A lifting clamp has a steel fork with a release mechanism beside it. Two half-covers enclose the mechanism and meet at the clamp's mid-plane; this is the half on the +y side.

Datum: the main pin's axis is x, counted from the middle of the fork's slot; z is up, y counts from the mid-plane.
- Fork: side face at y = 38.1, with M8 threads at (x, z) = (0, 112) and (0, 165).
- Spacer between the halves: end face at y = 50, M8 thread at (118, 47).
- Mechanism: x = 47.5 to 211, above z = 132 from x = 24 on; z = −36 to 211, y up to 36.
- A handle 9 mm thick swings in the mid-plane out through the end, between z = −18 and 122.
- A cable end, 22 mm in diameter, leaves upward at x = 151.
- Outside room: x up to 230, z from −50 to 225.
- No lifting load, but the clamp swings against concrete. Rain must drain out.
- 50 a year.

A deep, closed shape that takes blows, at 50 a year, suits a sand casting in A356: one pattern, 5 mm walls and 2° of draft toward the parting at the mid-plane.

The side stands at y = 44 beside the fork and steps out over a sloping ramp to 56, because the spacer's face is at 50 and needs a wall over it. Inside, three round pads meet the fork and the spacer. These and the rim are milled.

Each pad has a 9 mm hole and a spot face 17 mm wide and 1.5 deep, which leaves about 4.5 mm of metal under an M8 button head.

The end wall has a notch for the handle, 6 mm to this side of the mid-plane and from z = −20 to 128. The top has one for the cable end, 12 mm to each side of its axis. At the bottom the rim stops short of the fork's cheek, and water drains through that gap while the clamp is level. Empty, it hangs about 15° end down, because its centre of mass lies some 40 mm toward the mechanism from the pin it hangs on, and 150 below it. The gap is then at the high end, and with no other way out rain would stand about 16 mm deep at the end wall before it reached the handle's notch. So a 10 mm hole goes through the bottom wall at x = 200, y = 20, close to the lowest point, and leaves only about 1 mm of water. It drains the other half too, as the two share one room. Corners are rounded, so that they don't catch on the load.

The model, in build123d:

```python
"""Right cover. One half of the clamp's case; it drains through the gap under the cheek while level, and through a hole near the end when it hangs empty."""

import functools
import math
from collections import namedtuple
from build123d import *

PITCH = {3: 0.5, 4: 0.7, 5: 0.8, 6: 1, 8: 1.25, 12: 1.5, 16: 1.5}
LEAD_IN = 0.5
GROUND_T = 9  # thickness of the handle and of the lock plate
SLOT = 25
CHEEK = 35
FORK_T = 76.2
FORK_X, FORK_R = SLOT / 2 + CHEEK, FORK_T / 2
EAR_R = 24
PIN_STROKE = 45
HEAD_X = (95, 145)
PIVOT_X = 200
CRANK = 35
TOGGLE = 54
OVER_CENTRE = 11
HANDLE_W = 12
HANDLE_TOP = 122
HANDLE_ROOT = 18
BUFFER_GIVE = 5
LOCK_X = HEAD_X[1] + 1.5
LOCK_TOP = 48
TOOL_HOLE = 10
DOG_X = LOCK_X + GROUND_T / 2
SHELL_END, SHELL_Z, SHELL_WALL, SHELL_SIDE, SHELL_FACET, DRAFT = 220, (-44, 218), 5, 44, 56, 2
SHELL_SCREWS, SPACER_AT, SPACER_L, SPOT_FACE = [(0, 112), (0, 165)], (118, 47), 100, 1.5
SIGNAL_Y = -17


def sin(a):
    return math.sin(math.radians(a))


def cos(a):
    return math.cos(math.radians(a))


def tan(a):
    return math.tan(math.radians(a))


KNEE = (-CRANK * cos(OVER_CENTRE), -CRANK * sin(OVER_CENTRE))
WRIST_X = PIVOT_X + KNEE[0] - math.sqrt(TOGGLE**2 - KNEE[1] ** 2)


def handle_turn(travel):
    """How far the lock handle has turned when the main pin is that far out."""
    span = PIVOT_X - WRIST_X - travel
    return OVER_CENTRE + math.degrees(math.acos((span**2 + CRANK**2 - TOGGLE**2) / (2 * CRANK * span)))


THROWN = handle_turn(PIN_STROKE + BUFFER_GIVE)
Bore = namedtuple("Bore", "at along d depth kind through", defaults=("drill", False))  # kind: drill, flat, tap, ream or seat


def outline(corners):
    """A face from corners (x, y) or (x, y, radius)."""
    points, ends, edges = [Vector(*c[:2]) for c in corners], [], []
    for k, (p, c) in enumerate(zip(points, corners)):
        a, b = (points[k - 1] - p).normalized(), (points[(k + 1) % len(points)] - p).normalized()
        r, half = c[2] if len(c) > 2 else 0, a.get_angle(b) / 2
        ends.append((p + a * (r / tan(half)), p + (a + b).normalized() * (r / sin(half) - r), p + b * (r / tan(half))) if r else (p, None, p))
    for (first, middle, last), following in zip(ends, ends[1:] + ends[:1]):
        if middle is not None:
            edges.append(Edge.make_three_point_arc(first, middle, last))
        if (following[0] - last).length > 1e-6:
            edges.append(Edge.make_line(last, following[0]))
    face = Face(Wire(edges))
    return face if face.normal_at().Z > 0 else -face


def drill(holes):
    """Cuts holes. A blind thread has three pitches of core hole under it, a blind reamed hole 1; seats have a lead-in."""
    for h in holes:
        r, core = h.d / 2, (h.d - PITCH[h.d]) / 2 if h.kind == "tap" else h.d / 2
        wall = [(r + LEAD_IN, 0), (r, LEAD_IN)] if h.kind == "seat" else [(r, 0)]
        wall += [(r, h.depth)]
        if h.kind == "tap" and not h.through:
            wall += [(core, h.depth), (core, h.depth + 3 * PITCH[h.d])]
        if h.kind == "ream" and not h.through:
            wall += [(r - 0.1, h.depth), (r - 0.1, h.depth + 1)]
        point = 0 if h.through or h.kind in ("flat", "seat") else core / tan(59)
        section = Plane.XZ * outline([(0, 0), *wall, (0, wall[-1][1] + point)])
        add(Plane(h.at, z_dir=h.along) * Solid.revolve(section, 360, Axis.Z), mode=Mode.SUBTRACT)


SHELL_OUTLINE = [(FORK_X + 3, SHELL_Z[0]), (SHELL_END, SHELL_Z[0], 14), (SHELL_END, SHELL_Z[1], 14), (EAR_R + 3, SHELL_Z[1]), (EAR_R + 3, 204, 5), (-16, 182, 14), (-16, 98, 14),
                 (17, 84, 10), (17, -14, 10), (FORK_X + 3, -26, 5)]
SHELL_SLOPES = [((SHELL_END - 1, 34, 0), (20, 14, 0)), ((0, 36, SHELL_Z[1] - 1), (0, 13, 20)), ((0, 33, SHELL_Z[0] + 1), (0, 27, -23))]  # a point and the outward normal
SHELL_CREASE, SHELL_RAMP = ((148, 204), (60, -16)), 24
PAD_R = 9
SHELL_PADS = [(x, z, FORK_R, SHELL_SIDE) for x, z in SHELL_SCREWS] + [(*SPACER_AT, SPACER_L / 2, SHELL_FACET)]
HANDLE_REST = (SHELL_END - PIVOT_X) / tan(THROWN) - (HANDLE_ROOT - HANDLE_W / 2) / sin(THROWN)
HANDLE_NOTCH, HUB_NOTCH, WIRE_NOTCH = (HANDLE_REST - 2, HANDLE_TOP + 6, GROUND_T / 2 + 1.5), 12, (3.5, -SIGNAL_Y + 3)


def shell_body(corners, wall, radius, below=0):
    """The cover's faceted outside, or with wall the room in it; below: how far it reaches under the parting."""
    (xa, za), (xb, zb) = SHELL_CREASE
    across = Vector(zb - za, 0, xa - xb).normalized()
    ramp = across * sin(SHELL_RAMP) + Vector(0, cos(SHELL_RAMP), 0)
    with BuildPart() as part:
        extrude(-(Plane.XZ * outline(corners)), SHELL_FACET - wall, taper=DRAFT)
        for point, normal in SHELL_SLOPES:
            split(bisect_by=Plane(point, z_dir=normal).offset(-wall), keep=Keep.BOTTOM)
        scoop = Solid.make_box(900, 100, 900, Plane((-400, SHELL_SIDE - wall, -400))).split(Plane((xa, SHELL_FACET, za), z_dir=ramp).offset(-wall), Keep.TOP)
        add(scoop, mode=Mode.SUBTRACT)
        fillet([e for e in part.edges() if e.bounding_box().min.Y > 20 and e.bounding_box().max.X > 100 and not smooth(part.part, e)], radius)
        if below:
            extrude(part.faces().sort_by(Axis.Y)[0], below)
    return part.part


def smooth(solid, edge):
    faces = [f for f in solid.faces() if any(edge.is_same(e) for e in f.edges())]
    return len(faces) < 2 or faces[0].normal_at(edge @ 0.5).dot(faces[1].normal_at(edge @ 0.5)) > 0.999


SHELL_ROOM = [(-60, SHELL_Z[0] + SHELL_WALL), (SHELL_END - SHELL_WALL, SHELL_Z[0] + SHELL_WALL, 9), (SHELL_END - SHELL_WALL, SHELL_Z[1] - SHELL_WALL, 9), (-60, SHELL_Z[1] - SHELL_WALL)]


def shell_outside(stock=0):
    return shell_body(SHELL_OUTLINE, 0, 5, stock)


def shell_room(stock=0):
    """The hollow, with the pads that stand in it; stock: what the casting has more on its rim and pads."""
    with BuildPart() as part:
        add(shell_body(SHELL_ROOM, SHELL_WALL, 3, stock))
        for x, z, seat, side in SHELL_PADS:
            pad = Plane.XZ * outline([(0, -stock), *[(PAD_R - 0.2, -stock)] * bool(stock), (PAD_R, 0), (PAD_R + 3.5, 1.5), (0, 1.5)])
            add(Plane((x, seat, z), z_dir=(0, 1, 0)) * Solid.revolve(pad, 360, Axis.Z), mode=Mode.SUBTRACT)
    return part.part


@functools.cache
def shell_casting():
    return shell_outside() - shell_room()


HAND_RELEASE = Bore((DOG_X, -SHELL_FACET, LOCK_TOP), (0, 1, 0), TOOL_HOLE, SHELL_WALL, "drill", True)  # a screwdriver levers the lock plate down, and the handle opens
DRAIN = Bore((200, 20, SHELL_Z[0]), (0, 0, 1), 10, 2 * SHELL_WALL, "drill", True)  # the empty clamp hangs with this end down; the draft lifts the wall here, so the cut goes deeper than the wall is thick


def shell_holes(hand):
    return ([Bore((x, hand * side, z), (0, -hand, 0), 9, side - seat, "drill", True) for x, z, seat, side in SHELL_PADS] + [HAND_RELEASE] * (hand < 0) + [DRAIN] * (hand > 0),
            [Bore((x, hand * side, z), (0, -hand, 0), 17, SPOT_FACE, "flat") for x, z, seat, side in SHELL_PADS])


hand = 1

with BuildPart() as part:
    add(shell_casting() if hand > 0 else shell_casting().mirror(Plane.XZ))
    with Locations((SHELL_END, 0, HANDLE_NOTCH[0])):
        Box(24, 2 * HANDLE_NOTCH[2], HANDLE_NOTCH[1] - HANDLE_NOTCH[0], align=(Align.CENTER, Align.CENTER, Align.MIN), mode=Mode.SUBTRACT)
    with Locations((DOG_X, 0, SHELL_Z[1])):
        Box(2 * HUB_NOTCH, 2 * HUB_NOTCH, 24, mode=Mode.SUBTRACT)
        if hand < 0:
            Box(2 * WIRE_NOTCH[0], 2 * WIRE_NOTCH[1], 24, mode=Mode.SUBTRACT)
    for holes in shell_holes(hand):
        drill(holes)

result = part.part
```
